This piece closes the right end of a linear stage, holds up its cover and stops a runaway carriage. Heights are from the machine bed, widths from the centre line.
- Base: its end face is 196 mm wide and up to 45 mm high, with M6 threads at ±60 mm, 10 and 33 mm high. Two 4 mm dowels at ±46 mm, 8 mm high, stand out 6 mm.
- Buffers: two, at ±70 mm and 79 mm high, each held from the inside by an M6 screw that reaches 8 mm beyond the buffer. Together they push outward with 7 kN in an overrun.
- Cover: 170 mm wide, underside at 98 mm, corners rounded 4 mm, with M4 screws at ±45 mm, 7.5 mm out from the base. Its four ribs, 5 wide and 7 deep, at ±12 and ±36 mm, must slide out lengthwise over this piece.
- The base alone must bear on the bed.
- 300 a year.

The overrun sets the thickness. At the upper base screws the bending moment is 7,000 N × 46 mm = 322 Nm. A 15 mm plate, less two 11 mm counterbores, has a section modulus of 148 × 15²/6 = 5,550 mm³, which gives 58 MPa, low for 6061-T6. A flat plate with holes from three directions is a milling job, then anodised black.

It runs from 2 mm above the bed, so that it never lifts the base, up to the cover's seat at 98 mm. The M6 heads sink 6.5 mm into the outer face. The buffer threads are blind, 9.5 mm deep, and leave that face closed. The dowel holes are 4.2 mm, to take up errors in pitch. Four notches in the top, 6 wide and 7.5 deep, give the cover's ribs 0.5 mm all round. The outer upright edges have the cover's 4 mm radius.

CAD program (FreeCAD, mm):

```python
"""End plate."""

import FreeCAD as App
import Part
from FreeCAD import Vector

PITCH = {3: 0.5, 4: 0.7, 5: 0.8, 6: 1.0, 8: 1.25}
TAP_DRILL = {3: 2.5, 4: 3.3, 5: 4.2, 6: 5.0, 8: 6.8}
CLEARANCE = {3: 3.4, 4: 4.5, 5: 5.5, 6: 6.6}
COUNTERBORE = {4: 8, 5: 10, 6: 11}
RUN_OUT = 3  # pitches drilled below a blind thread
LEAD_IN = 0.3  # chamfer on the mouths of tapped and reamed holes
DOWEL_HOLE = 7
DOWEL_SLIP = 4.2  # this plate's holes for the base's 4 mm dowels, which take up the error in pitch
WIDTH = 170
CORNER = 4
END_THICK, END_BOTTOM_Z, END_TOP_Z = 15, 2, 98
END_SCREWS = [(y, z) for y in (-60, 60) for z in (10, 33)]
END_SCREW = 6
END_SCREW_SINK = 6.5
END_DOWELS = [(y, 8) for y in (-46, 46)]
BUFFER_SCREW, BUFFER_THREAD = 6, 9.5
BUFFERS = [(y, 79) for y in (-70, 70)]
COVER_RIBS = [-36, -12, 12, 36]
RIB_WIDTH = 5
RIB_DEPTH = 7
RIB_PLAY = 0.5  # the ribs lie in notches of the right end plate, so the cover draws out from under a tooling plate
COVER_SCREW_Y, COVER_THREAD = 45, 10


def hole(shape, point, way, d, depth, lead_in=0):
    """Cuts a hole at a point on a face that looks that way."""
    into = way * -1
    shape = shape.cut(Part.makeCylinder(d / 2, depth, point, into))
    if lead_in:
        shape = shape.cut(Part.makeCone(d / 2 + lead_in, d / 2, lead_in, point, into))
    return shape


def tapped(shape, point, way, size, depth, lead_in=LEAD_IN):
    shape = hole(shape, point, way, size, depth, lead_in)
    return hole(shape, point, way, TAP_DRILL[size], depth + RUN_OUT * PITCH[size])


def counterbored(shape, point, way, size, depth, sink):
    shape = hole(shape, point, way, CLEARANCE[size], depth)
    return hole(shape, point, way, COUNTERBORE[size], sink)


def end_plate_blank():
    """The plate before its notches are cut; the inner face lies on x = 0, and the bed on z = 0."""
    height = END_TOP_Z - END_BOTTOM_Z
    plate = Part.makeBox(END_THICK, WIDTH, height, Vector(0, -WIDTH / 2, END_BOTTOM_Z))
    corners = [
        e for e in plate.Edges
        if abs(e.BoundBox.ZLength - height) < 0.01 and abs(e.CenterOfMass.x - END_THICK) < 0.01
    ]
    plate = plate.makeFillet(CORNER, corners)
    for y, z in END_SCREWS:
        plate = counterbored(plate, Vector(END_THICK, y, z), Vector(1, 0, 0), END_SCREW, END_THICK, END_SCREW_SINK)
    for y, z in END_DOWELS:
        plate = hole(plate, Vector(0, y, z), Vector(-1, 0, 0), DOWEL_SLIP, DOWEL_HOLE, LEAD_IN)
    for y, z in BUFFERS:
        plate = tapped(plate, Vector(0, y, z), Vector(-1, 0, 0), BUFFER_SCREW, BUFFER_THREAD)
    for way in (-1, 1):
        point = Vector(END_THICK / 2, way * COVER_SCREW_Y, END_TOP_Z)
        plate = tapped(plate, point, Vector(0, 0, 1), 4, COVER_THREAD)
    return plate


plate = end_plate_blank()
notch_width = RIB_WIDTH + 2 * RIB_PLAY
notch_depth = RIB_DEPTH + RIB_PLAY
for y in COVER_RIBS:
    corner = Vector(0, y - notch_width / 2, END_TOP_Z - notch_depth)
    plate = plate.cut(Part.makeBox(END_THICK, notch_width, notch_depth, corner))

result = plate.removeSplitter()
Part.show(result)
```
